- Job: drive the rubber track of an underwater crawler, and keep it from slipping off sideways.
- Belt: 96 wide, inner face at 82 radius round the wheel. Its ribs are 18 wide and stand 6 inward, rounded to 23 diameter. Their pitch is 30.37 on the cord line, at 87 radius.
- Shaft, measured from the belt's middle, outboard positive: shoulder at −16, then 20 diameter to +39.5. Key 6 × 6 × 50 from −13 to +37, standing 2.5 out of the shaft. An M8 screw with a 30 washer closes the end.
- Fixed neighbours: a 60 diameter snout up to −19 inboard, a plate at +53 outboard. The screw's head and washer take 10.
- Torque: 45 N·m, peak 90; 50 rpm, both ways.
- Seawater with sand and shell.
- 60 a year.

All sizes in mm.

The cord line is 2π × 87 = 547 mm round, which is 18 ribs. So the rim has 18 round-bottomed pockets, 7 mm deep and 20 mm wide, 1 mm clear of the ribs all round. The pockets are closed at both ends, and these ends guide the belt, so the wheel needs no flanges.

The key sets the hub. Its straight length is 44 mm, and 45 N·m on a 10 mm radius presses the flank with 4500 / (44 × 2.5) = 41 MPa. In the 32 mm web alone it would be about 69, and twice that at peak. So a 40 mm boss extends the hub to 56 mm, and still leaves room for screw and washer.

The rim is only 10 mm thick, but the web stands under the pockets. Both sides are dished, which also makes room for the snout. Six 36 mm holes lighten the web.

It is turned from 6061-T6, the pockets milled and the keyway broached. It is drawn bare; hard anodising would resist the grit better.

The model, in CadQuery:

```python
"""Sprocket."""

import cadquery as cq

WHEEL_R, WHEEL_HALF, WEB_HALF, DISH_R = 82, 46, 16, 72
POCKETS = 18
POCKET_D = 25
POCKET_W = 20
POCKET_DEEP = 7
WHEEL_HOLES, WHEEL_HOLES_R, WHEEL_HOLE_D = 6, 47, 36
SEAT_D = 20
KEY_W = 6
HUB_KEY_DEEP = 2.8
HUB_BOSS_D = 40
HUB_BOSS_Z = 40

POCKET_R = WHEEL_R - POCKET_DEEP + POCKET_D / 2

# Dished on both sides
SPROCKET = [
    (SEAT_D / 2, -WEB_HALF),
    (DISH_R, -WEB_HALF),
    (DISH_R, -WHEEL_HALF),
    (WHEEL_R, -WHEEL_HALF),
    (WHEEL_R, WHEEL_HALF),
    (DISH_R, WHEEL_HALF),
    (DISH_R, WEB_HALF),
    (HUB_BOSS_D / 2, WEB_HALF),
    (HUB_BOSS_D / 2, HUB_BOSS_Z),
    (SEAT_D / 2, HUB_BOSS_Z),
]

wheel = cq.Workplane("XZ").polyline(SPROCKET).close().revolve(360, (0, 0), (0, 1))
wheel = wheel.faces("<Z or >Z").edges().chamfer(1)
wheel = wheel.edges("%CIRCLE").edges(cq.selectors.RadiusNthSelector(0)).chamfer(0.5)

holes = (
    cq.Workplane("XY")
    .polarArray(WHEEL_HOLES_R, 0, 360, WHEEL_HOLES)
    .circle(WHEEL_HOLE_D / 2)
    .extrude(WHEEL_HALF, both=True)
)
pockets = (
    cq.Workplane("XY")
    .polarArray(POCKET_R, 0, 360, POCKETS)
    .circle(POCKET_D / 2)
    .extrude(POCKET_W / 2, both=True)
)
keyway = cq.Workplane("XY").box(
    SEAT_D / 2 + HUB_KEY_DEEP, KEY_W, 2 * HUB_BOSS_Z, centered=(False, True, True)
)

result = wheel.cut(holes).cut(pockets).cut(keyway)
```
